Lower body and jaws of a 9 g toy ant that creeps by shaking; it carries everything. Datum: table under the tail, y forward, z up, mm.
- Seam z = 15: egg-shaped abdomen to y 27.2, 22.2 wide; 3 mm waist; head to y 71.9.
- Dome: bores 1.5 at y 2.4 and 25, 2.2 and 4.8 deep. It ends at y 27.3; the back starts at 27.9. Both leave a channel 1.8 wide, 1.3 high, y 24.7 to 30.8.
- Back: pin 1.3 x 2 at y 64.3.
- Motor: can 6 x 10, axis z 11, front y 18.5; weight sweeps radius 1.9 to y 22.5.
- Panel: underside z 14.3, 18 wide.
- Peg bars, 2 wide with round ends, 2° taper; centre lines x ±3.8, y 61.5 to 67.9, top z 14; x ±5, y 9.1 to 20.7, top z 9.6. Studs 1.3, at 40% of those spans.
- Leg hubs: slots 2.5 x 1.1, 1.4 high; y 48.2 crosswise, y 43.5 lengthwise.
- Loads: 0.13 N shaking; 0.34 N·m on the head.
- 300,000 yearly.

Everything but the feelers locates on this piece, so one ABS injection moulding holds all those seats. It opens at the seam, with 1.5 mm walls and 1° of draft inside the bowl.

The motor lies in two saddles of 6.2 mm, against a stop rib that sets the weight's place. Four ribs carry the panel. The peg slots are 2.1 mm wide with the bars' taper and a flared mouth; each roof is 1 mm thick, with a 1.5 mm hole for the stud. Keys of 2.6 x 1.2 mm grip the leg hubs by 0.1 mm.

Between dome and back this piece is alone. A rib 1.6 mm wide and 1.2 mm high fills the channel there and raises the section modulus from about 2.4 to 4 mm³. With the rib alone, the 0.34 N·m would still give 85 MPa there in bending against a yield of 42, and the 3 mm waist, though glued to the back, would have only about 2.9 mm³ sideways and see 117 MPa; both places need 8.1 mm³. So a keel runs along the centre line, from the bowl's front post to the solid bridge at the head's pin: 3 mm wide at the seam, with 1° of draft, and down to z = 7. Only the hollows of chest and chin, where the body is wide, cut into its top. The leg arches cut the back away over the chest's narrow tail, so the keel is sized to hold without the back: it leaves at least 9.1 mm³ sideways, which sees 37 MPa, and more up and down. The waist stays 3 mm wide, and dome, back and channel stay as they are. The keel adds about 0.6 g, and the 0.13 N of shaking still exceeds the toy's weight of 0.094 N. The jaws are thickest at the root, 1.8 x 1.6 mm, and stay the weak spot in a fall.

CAD program (CadQuery, mm):

```python
"""Belly."""

import math
import cadquery as cq

SEAM = 15  # one level seam runs through head, thorax, waist and abdomen
WALL = 1.5  # of all shells
DRAFT = 1
CEMENT = 0.2  # play of a cemented seat
LEAD_IN = 0.3
SOCKET_D, PIN_LENGTH, POST_D = 1.5, 2, 3.6  # pins in sockets locate the shells
SOCKET_RELIEF = 0.2  # room under a pin's tip
GATE_STUB, STUB_PLAY = 0.5, 0.1  # the most that a clipped gate stands proud, and the room beyond it
EGG = [(-0.4, 0), (0.3, 1.8), (2.5, 4.6), (6, 7.6), (11, 10.2), (16.5, 11.1), (21.5, 10.4), (25, 7.8), (26.7, 3.9), (27.2, 0)]
EGG_R = max(radius for y, radius in EGG)
EGG_SINK = 0.2  # each half stops this short of the egg's axis, which drafts its rim
BOWL_BOTTOM = 5.5
POSTS_Y = (2.4, 25)
COLLAR_R = 2.1  # the dome's clear stub toward the waist
WAIST = [(27.9, 2.1), (28.6, 2.5), (29.3, 3.3), (29.9, 3.5), (30.5, 3.2), (31.1, 2.3), (32, 1.9), (33.4, 2.2), (34.7, 1.9), (36, 1.6), (37.7, 1.5), (38.5, 1.5)]
SPINE_W, SPINE_HEIGHT, SPINE_Y = 1.6, 1.2, (25.6, 29.9)  # a rib on the belly bridges the joint from the dome's front post into the large bead
KEEL_W, KEEL_BOTTOM, KEEL_Y = 3, 7, (POSTS_Y[1], 62)  # a keel under the seam carries the bending of waist and chest without the back's help
CHEST = [(26.4, 1.7, 2.7), (29, 1.6, 2.6), (32, 1.4, 2.3), (35, 1.3, 2.1), (38, 1.6, 2.1), (41, 2, 2.2), (44, 2.9, 2.4), (47, 3.9, 2.7), (50, 4.4, 2.8), (53, 3.8, 2.6), (56, 2.3, 2.2), (58.4, 2.2, 2.1)]
CHEST_ROOM = [(49.2, 2.7, 1.3), (50.7, 2.9, 1.3), (52.5, 2.5, 1.2), (54.4, 1.6, 1)]
HEAD_PLAN = [(0, 56.7), (4.5, 57), (7.6, 58.2), (8.7, 60.6), (8.7, 63.2), (7.7, 66.6), (5.7, 69.4), (2.9, 71.3), (0, 71.9)]
CROWN_Y = 62.6
CHIN_DEPTH = 3.4
CHIN = [(1, 0), (0.985, 0.25), (0.95, 0.5), (0.88, 0.73), (0.77, 0.9), (0.6, 1)]
REVEAL = 0.2  # the chin stands back from the crown's rim
JAW = [(68.8, 3.7, 5.3, 1.7), (70.2, 3.5, 5.3, 1.7), (71.3, 3.5, 5.3, 1.5), (72.6, 3, 5.4, 1.2), (74, 2.3, 5, 1.1), (75.4, 1.8, 3.8, 1), (76.5, 1.6, 2.2, 0.5)]  # y, inner x, outer x, thickness; the root is kept stout
JAW_TEETH = [(2.8, 72.9), (2.4, 73.7), (2, 74.5), (1.7, 75.3)]
TOOTH_R = 0.3
HEAD_PIN_Y = 64.3
HUB_HEIGHT = 1.4
FRONT_HUB_W = 2.8
REAR_HUB = [(40.7, 0.8), (44.2, 1.5)]  # y and radius of its ends
HUB_GAP = 2 * GATE_STUB + STUB_PLAY  # the gates of the two hubs face each other
FRONT_HUB_Y = sum(REAR_HUB[-1]) + HUB_GAP + FRONT_HUB_W / 2
KEY_LENGTH = 2.6
KEY_W = 1.2
FRONT_KEY, REAR_KEY = (FRONT_HUB_Y, 0), (43.5, 90)  # y, and its turn from across the body
BAR_W, BAR_DEPTH, BAR_PLAY, BAR_TAPER, SLOT_WALL, SLOT_MOUTH = 2, 5, 0.1, 2, 1, 0.45
STUD_AT = 0.4  # a plain stud stands behind the middle of the bar, so a comb goes in with its tips trailing only
FRONT_COMB = dict(x=3.8, y=61.5, count=2, pitch=6.4, top=14)  # y: the hindmost peg
REAR_COMB = dict(x=5, y=9.1, count=3, pitch=5.8, top=9.6)
MOTOR_D, MOTOR_LENGTH, MOTOR_FRONT_Y, MOTOR_Z = 6, 10, 18.5, 11
SADDLES_Y, SADDLE_W, SADDLE_TOP, RIB = (11.5, 17), 1.4, 11.8, 1.2
CHANNEL_W = 6.3  # between the shelves over the rear combs
MOTOR_STOP_TOP = 9.6  # a rib behind the can, under its leads, sets the weight's place
LEDGE_X = 6.6
LEDGE_Z = 14.3


def loop(points):
    """A smooth closed curve."""
    points = [cq.Vector(*point) for point in points]
    return cq.Wire.assembleEdges([cq.Edge.makeSpline(points, periodic=True, parameters=list(range(len(points) + 1)))])


def side_line(half, inset=0.0, count=16):
    """Even points along the right half of a rounded outline, moved inward by inset."""
    line = cq.Edge.makeSpline([cq.Vector(x, y) for x, y in half], tangents=[cq.Vector(1, 0), cq.Vector(-1, 0)], scale=False)
    return [line.positionAt(k / count) + cq.Vector(0, 0, inset).cross(line.tangentAt(k / count)) for k in range(count + 1)]


def contour(half, inset, z, size=1.0, about=0.0):
    """The whole outline at height z, scaled about a point of the centre line."""
    right = [(p.x * size, about + (p.y - about) * size, z) for p in side_line(half, inset)]
    return loop(right + [(-x, y, z) for x, y, z in right[-2:0:-1]])


def oval(x, y, width, height, sag=0.0):
    """An upright oval across the body, widest at the seam; sag flattens its top and deepens its underside."""
    return loop([(x + width * math.sin(a), y, SEAM - height * math.cos(a) - sag * math.cos(a) ** 2) for a in (k * math.tau / 16 for k in range(16))])


def below_seam(body, bottom=0):
    """What lies of a body between the height bottom and the seam."""
    return body.intersect(cq.Workplane(origin=(0, 0, bottom)).box(200, 200, SEAM - bottom, centered=(True, True, False)))


def egg(wall):
    """The abdomen's egg less a wall."""
    line = side_line([(r, y) for y, r in EGG], wall, 24)
    return (
        cq.Workplane("ZY", origin=(0, 0, SEAM + EGG_SINK))
        .spline(line, tangents=[(1, 0), (-1, 0)], scale=False)
        .close()
        .revolve(360, (0, 0), (0, 1))
    )


def mound(contours, inset, height):
    """The head's plan drawn down to the chin."""
    return cq.Workplane(obj=cq.Solid.makeLoft([contour(HEAD_PLAN, inset, SEAM + height * share, size, CROWN_Y) for size, share in contours]))


def trunk(rows):
    """Half of a body of ovals along y, below the seam."""
    return below_seam(cq.Workplane(obj=cq.Solid.makeLoft([oval(0, y, width, -height) for y, width, height in rows])))


def beads(rows):
    """Half of the turned waist, below the seam."""
    return (
        cq.Workplane(origin=(0, 0, SEAM))
        .spline([(r, y) for y, r in rows])
        .lineTo(0, rows[-1][0])
        .lineTo(0, rows[0][0])
        .close()
        .revolve(180, (0, 0), (0, 1))
    )


def pin(y, diameter, length):
    """The pin for a socket of that diameter: it stands on the seam, with a lead-in and room for cement."""
    return (
        cq.Workplane(origin=(0, y, SEAM))
        .circle((diameter - CEMENT) / 2)
        .extrude(length)
        .faces(">Z")
        .edges()
        .chamfer(LEAD_IN / 2)
    )


def block(x, y, width, length, top, bottom):
    """A block that widens downward by the draft."""
    grow = 2 * (top - bottom) * math.tan(math.radians(DRAFT))
    return (
        cq.Workplane(origin=(x, y, top))
        .rect(width, length)
        .workplane(offset=bottom - top)
        .rect(width + grow, length + grow)
        .loft(ruled=True)
    )


def round_bar(x, y, span, width, top, depth, taper):
    """A round-ended bar along y that hangs from its top; it narrows downward, or widens if taper is negative."""
    low = width - 2 * depth * math.tan(math.radians(taper))
    return (
        cq.Workplane(origin=(x, y, top))
        .slot2D(span + width, width, 90)
        .workplane(offset=-depth)
        .slot2D(span + low, low, 90)
        .loft(ruled=True)
    )


def span_of(comb):
    return (comb["count"] - 1) * comb["pitch"]


def bar_middle(comb, side):
    """The middle of a comb's bar, under the belly's right (1) or left (-1) side."""
    return side * comb["x"], comb["y"] + span_of(comb) / 2


def upstand(y, length, width, turn, height):
    """A key or rib that stands on the seam, with a lead-in round its top."""
    return (
        cq.Workplane(origin=(0, y, SEAM))
        .slot2D(length, width, turn)
        .extrude(height)
        .faces(">Z")
        .edges()
        .chamfer(LEAD_IN)
    )


def spine():
    """The belly's rib across the joint of dome and back."""
    return upstand(sum(SPINE_Y) / 2, SPINE_Y[1] - SPINE_Y[0] + SPINE_W, SPINE_W, 90, SPINE_HEIGHT)


def keel():
    """The keel on the centre line, from the bowl's front post to the bridge that takes the head's pin."""
    return round_bar(0, sum(KEEL_Y) / 2, KEEL_Y[1] - KEEL_Y[0], KEEL_W, SEAM, SEAM - KEEL_BOTTOM, DRAFT)


def bowl_room():
    """The inside of the bowl, less the posts, the shelves over the comb slots, the motor's saddles and stop and the panel's ribs"""
    floor, shelf = BOWL_BOTTOM + WALL, REAR_COMB["top"] + SLOT_WALL
    span = span_of(REAR_COMB)
    fittings = cq.Workplane()
    for side in (1, -1):
        fittings = fittings.union(block(side * (CHANNEL_W + EGG_R) / 2, REAR_COMB["y"] + span / 2, EGG_R, span + BAR_W + 2 * SLOT_WALL, shelf, BOWL_BOTTOM))
    for y in SADDLES_Y:
        fittings = fittings.union(block(0, y, 2 * EGG_R, SADDLE_W, SADDLE_TOP, BOWL_BOTTOM))
        for side in (1, -1):
            fittings = fittings.union(block(side * (LEDGE_X + EGG_R) / 2, y, EGG_R - LEDGE_X, RIB, LEDGE_Z, SADDLE_TOP))
    stop_y = MOTOR_FRONT_Y - MOTOR_LENGTH - CEMENT / 2
    fittings = fittings.union(block(0, stop_y - MOTOR_LENGTH / 4, RIB, MOTOR_LENGTH / 2, MOTOR_STOP_TOP, BOWL_BOTTOM))
    # Seat for the 6 mm can of the motor, with a flared mouth
    seat_r = (MOTOR_D + CEMENT) / 2
    seat = cq.Workplane("XZ", origin=(0, MOTOR_FRONT_Y, MOTOR_Z))
    can = seat.circle(seat_r).extrude(MOTOR_LENGTH)
    mouth = (
        cq.Workplane("XZ", origin=(0, MOTOR_FRONT_Y, MOTOR_Z))
        .polyline([(-seat_r, 0), (seat_r, 0), (seat_r + LEAD_IN, 1), (-seat_r - LEAD_IN, 1)])
        .close()
        .extrude(MOTOR_LENGTH)
    )
    fittings = fittings.cut(can).cut(mouth)
    # The two posts of the abdomen, each tied to the wall at its end
    for y, way in zip(POSTS_Y, (-1, 1)):
        fittings = fittings.union(round_bar(0, y + way * POST_D / 2, POST_D, POST_D, SEAM, SEAM - BOWL_BOTTOM, -DRAFT))
    return below_seam(egg(WALL), floor).cut(fittings)


def chin_room():
    """The inside of the chin, less the housings of the comb slots and the bridge that takes the head's pin"""
    width = BAR_W + 2 * SLOT_WALL
    housings = (
        cq.Workplane(origin=(0, 0, SEAM))
        .pushPoints([bar_middle(FRONT_COMB, side) for side in (1, -1)])
        .slot2D(span_of(FRONT_COMB) + width, width, 90)
        .extrude(-CHIN_DEPTH)
    )
    bridge = (
        cq.Workplane(origin=(0, HEAD_PIN_Y, SEAM))
        .rect(2 * FRONT_COMB["x"], SOCKET_D + 2 * SLOT_WALL)
        .extrude(-CHIN_DEPTH)
    )
    corners = (
        cq.Workplane(origin=(0, FRONT_COMB["y"] + FRONT_COMB["pitch"], SEAM))
        .rarray(4 * FRONT_COMB["x"], 1, 2, 1)
        .rect(2 * FRONT_COMB["x"], FRONT_COMB["pitch"])
        .extrude(-CHIN_DEPTH)
    )
    return mound(CHIN, REVEAL + WALL, WALL - CHIN_DEPTH).cut(housings).cut(bridge).cut(corners)


def jaw():
    """The right jaw: a toothed crescent whose edge lies in the seam, thickest at its root."""
    blade = cq.Solid.makeLoft([oval((inner + outer) / 2, y, (outer - inner) / 2, thick / 2, thick / 4) for y, inner, outer, thick in JAW])
    teeth = cq.Workplane(origin=(0, 0, SEAM)).pushPoints(JAW_TEETH).circle(TOOTH_R).extrude(1, both=True)
    return cq.Workplane(obj=blade).cut(teeth)


def stud_hole(comb, side):
    """Through the roof of a comb's slot, with a lead-in from below"""
    radius = SOCKET_D / 2
    return (
        cq.Workplane("XZ", origin=(side * comb["x"], comb["y"] + STUD_AT * span_of(comb), comb["top"]))
        .polyline([(0, 0), (radius + LEAD_IN / 2, 0), (radius, LEAD_IN), (radius, SLOT_WALL), (0, SLOT_WALL)])
        .close()
        .revolve(360, (0, 0), (0, 1))
    )


right_jaw = jaw()
parts = [
    beads([(EGG[-2][0], COLLAR_R), *WAIST]),
    trunk(CHEST),
    mound(CHIN, REVEAL, -CHIN_DEPTH),
    keel(),
    right_jaw,
    right_jaw.mirror("YZ"),
]
rooms = [
    bowl_room(),
    trunk(CHEST_ROOM),
    chin_room(),
    *[stud_hole(comb, side) for comb in (FRONT_COMB, REAR_COMB) for side in (1, -1)],
]
upstands = [spine(), *[upstand(y, KEY_LENGTH, KEY_W, turn, HUB_HEIGHT) for y, turn in (FRONT_KEY, REAR_KEY)]]

belly = below_seam(egg(0), BOWL_BOTTOM)
for part in parts:
    belly = belly.union(part)
for room in rooms:
    belly = belly.cut(room)
for comb, underside in ((FRONT_COMB, SEAM - CHIN_DEPTH), (REAR_COMB, BOWL_BOTTOM)):
    for z, depth, taper in ((comb["top"], BAR_DEPTH, BAR_TAPER), (underside + SLOT_MOUTH, 2 * SLOT_MOUTH, 45)):  # the slot, then its lead-in
        for side in (1, -1):
            belly = belly.cut(round_bar(*bar_middle(comb, side), span_of(comb), BAR_W + BAR_PLAY, z, depth, -taper))
# The socket for the head's pin, with a chamfered mouth
belly = belly.copyWorkplane(cq.Workplane(origin=(0, HEAD_PIN_Y, SEAM))).cskHole(SOCKET_D, SOCKET_D + LEAD_IN, 90, PIN_LENGTH + SOCKET_RELIEF)
for part in upstands:
    belly = belly.union(part)
for y, length in zip(POSTS_Y, (PIN_LENGTH, SPINE_HEIGHT + PIN_LENGTH)):
    belly = belly.union(pin(y, SOCKET_D, length))

result = belly
```
